Seal the joint between a camera head's body and each of its two end plates against driven rain. The head is opened for service now and then.

- Both faces are 110 × 200 mm, with 6 mm corner radii.
- The body's wall is 3 mm thick. In each corner it has a 9 mm square screw port, centred 6.5 mm from both edges.
- Round each screw the plate has a boss, 6.8 mm across and 1 mm high, which meets the port. The closed gap is therefore 1 mm.
- Motors and leads fill the inside, so the seal may not reach far in.
- Temperature -20 to 50 °C.
- Two per robot, 800 a year.

The closed gap is fixed at 1 mm by metal bosses, so the seal's own thickness sets its squeeze. Foam of 1.5 mm is pressed by a third: enough to fill small errors in a sawn end, with little force on the plates, and the fitter cannot overtighten it.

Each gasket is one flat piece, cut on a steel-rule die. A cord would need a groove, and a 3 mm wall has no room for one.

Along the sides the band is 4 mm wide. It covers the wall and 1 mm more, which allows for a slightly shifted gasket. In the corners it widens to 13 mm squares that cover the ports and surround the screws. The 6.8 mm holes fit over the bosses, which hold the limp frame in place while the plate goes on.

The part in CadQuery (millimetres):

```python
"""Head gasket."""

import cadquery as cq

HEAD_W = 110
HEAD_L = 200
HEAD_R = 6
PORT_IN = 6.5
FOAM, FOAM_STOP_D = 1.5, 6.8  # the foam's free thickness; bosses round the screws stop its squeeze at a third


def rounded_plate(width, length, radius):
    return (
        cq.Workplane("XY")
        .box(width, length, FOAM, centered=(True, True, False))
        .edges("|Z")
        .fillet(radius)
    )


gasket = (
    rounded_plate(HEAD_W, HEAD_L, HEAD_R)
    .cut(rounded_plate(HEAD_W - 8, HEAD_L - 4 * PORT_IN, 2))
    .cut(rounded_plate(HEAD_W - 4 * PORT_IN, HEAD_L - 8, 2))
    .faces(">Z")
    .workplane(origin=(0, 0, FOAM))
    .rarray(HEAD_W - 2 * PORT_IN, HEAD_L - 2 * PORT_IN, 2, 2)
    .hole(FOAM_STOP_D)
)

result = gasket
```
